Two parallel 5.97 mm rods, 20 mm apart, push and pull this crosspiece, which carries a 0.45 kg tool. Taking the midpoint between the rods on the rear face as datum, each rod end has an M3 thread 8.5 mm deep for an M3 × 10 screw with a 5.5 × 3 mm head; the tool uses two M4 screws from the front or two M3 from above or below, 35 mm apart; and a fixed 7 mm hexagon head, centred 3.5 mm above datum and at any angle, strikes a polyurethane buffer (6.2 mm across, 3.2 mm high, bead 7.6 × 0.8 mm) that must stand 1 mm proud, with about 320 N. A mounting plate lies 8.5 mm below datum, the space above ends at 11.5 mm, the width at 52 mm, and 5,000 are needed a year.

Aluminium 6061-T6 keeps the moving mass low, and flat bar leaves little to mill. At 44 × 15 × 8 mm the yoke clears the plate by 1 mm.

Pilots 6.1 mm across and 2 mm deep align the rod ends. Front pockets 3.3 mm deep sink the screw heads and leave a 2.7 mm web, so each screw reaches 7.3 mm into its rod.

The M4 threads go right through. The M3 holes above and below stop at 5 mm, 0.5 mm short of them.

The buffer pocket is 7 mm across and 2.2 mm deep, with a 7.7 mm undercut for the bead. Its axis is 3.1 mm above datum: as low as the hexagon still covers the buffer at any angle. That leaves 0.55 mm between undercut and top edge; on the screw's own axis only 0.15 mm would remain.

The model, in build123d:

```python
"""Yoke: x runs from its front face to the rear, z upward from the rods' height. The datum on the rear face is at (8, 0, 0)."""

import math
from build123d import *

ROD_PITCH = 20
PITCH = {3: 0.5, 4: 0.7, 5: 0.8}  # ISO metric coarse threads
EDGE = 0.3  # broken edges and lead-ins
BREAK = 0.15  # countersinks of tapped holes, beyond the thread
DRILL_POINT = 140
STOP_Z = 3.5
YOKE_T, YOKE_W, YOKE_H = 8, 44, 15
YOKE_CORNER_R = 0.4
TOOL_PITCH, FRONT_THREAD, EDGE_THREAD = 35, 4, 3  # the tool goes on 2 x M4 in front, or 2 x M3 above or below
EDGE_THREAD_L, EDGE_DRILL_L = 4.2, 5  # the same in the lower edge
SCREW_HOLE_D, SCREW_POCKET_D, SCREW_POCKET_L = 3.4, 6.2, 3.3
PILOT_D, PILOT_L = 6.1, 2  # the rod ends align themselves in these
HEX_FLATS = 7
UNDERCUT_W = 0.9
POCKET_LEAD = 0.2
STOP_BUFFER_D = 6.2
STOP_POCKET_D, STOP_POCKET_L, STOP_UNDERCUT_D = 7, 2.2, 7.7  # wide enough for it to bulge
STOP_BUFFER_Z = STOP_Z - (HEX_FLATS - STOP_BUFFER_D) / 2  # as far from the yoke's edge as the head still covers it
BASE = (Align.CENTER, Align.CENTER, Align.MIN)
TOP = (Align.CENTER, Align.CENTER, Align.MAX)
ROD_Y = (-ROD_PITCH / 2, ROD_PITCH / 2)


def core(thread):
    """Tap drill."""
    return thread - PITCH[thread]


def point_length(d):
    return d / 2 / math.tan(math.radians(DRILL_POINT / 2))


def tapped_hole(thread, thread_l, drill_l, pointed=True):
    """The room of a countersunk tapped hole, from z = 0 downward."""
    r, core_r = thread / 2, core(thread) / 2
    with BuildPart(mode=Mode.PRIVATE) as hole:
        with BuildSketch(Plane.XZ):
            Polygon((0, 0), (0, -drill_l - pointed * point_length(2 * core_r)), (core_r, -drill_l), (core_r, -thread_l), (r, -thread_l), (r, -BREAK), (r + BREAK, 0), align=None)
        revolve(axis=Axis.Z)
    return hole.part


def buffer_pocket(d, length, undercut_d):
    """The room of the undercut pocket that holds a buffer, from z = 0 downward."""
    with BuildPart(mode=Mode.PRIVATE) as pocket:
        Cylinder(d / 2, length, align=TOP)
        Cone(d / 2, d / 2 + POCKET_LEAD, POCKET_LEAD, align=TOP)
        with Locations((0, 0, -length)):
            Cylinder(undercut_d / 2, UNDERCUT_W, align=BASE)
    return pocket.part


edge_hole = tapped_hole(EDGE_THREAD, EDGE_THREAD_L, EDGE_DRILL_L, pointed=False)
pocket = buffer_pocket(STOP_POCKET_D, STOP_POCKET_L, STOP_UNDERCUT_D)
tool_y = (-TOOL_PITCH / 2, TOOL_PITCH / 2)
with BuildPart() as yoke:
    with BuildSketch(Plane.YZ):
        RectangleRounded(YOKE_W, YOKE_H, YOKE_CORNER_R)
    extrude(amount=YOKE_T)
    chamfer(yoke.faces().filter_by(Axis.X).edges(), EDGE)
    with Locations(*[Plane((0, y, 0), z_dir=(-1, 0, 0)) for y in ROD_Y]):
        CounterBoreHole(SCREW_HOLE_D / 2, SCREW_POCKET_D / 2, SCREW_POCKET_L)
    with Locations(*[Plane((YOKE_T, y, 0), z_dir=(1, 0, 0)) for y in ROD_Y]):
        CounterSinkHole(PILOT_D / 2, PILOT_D / 2 + EDGE, PILOT_L, counter_sink_angle=90)
    for x, way in ((0, -1), (YOKE_T, 1)):
        with Locations(*[Plane((x, y, 0), z_dir=(way, 0, 0)) for y in tool_y]):
            CounterSinkHole(FRONT_THREAD / 2, FRONT_THREAD / 2 + BREAK, counter_sink_angle=90)
    with Locations(*[Plane((YOKE_T / 2, y, side * YOKE_H / 2), z_dir=(0, 0, side)) for y in tool_y for side in (-1, 1)]):
        add(edge_hole, mode=Mode.SUBTRACT)
    with Locations(Plane((YOKE_T, 0, STOP_BUFFER_Z), z_dir=(1, 0, 0))):
        add(pocket, mode=Mode.SUBTRACT)

result = yoke.part
```
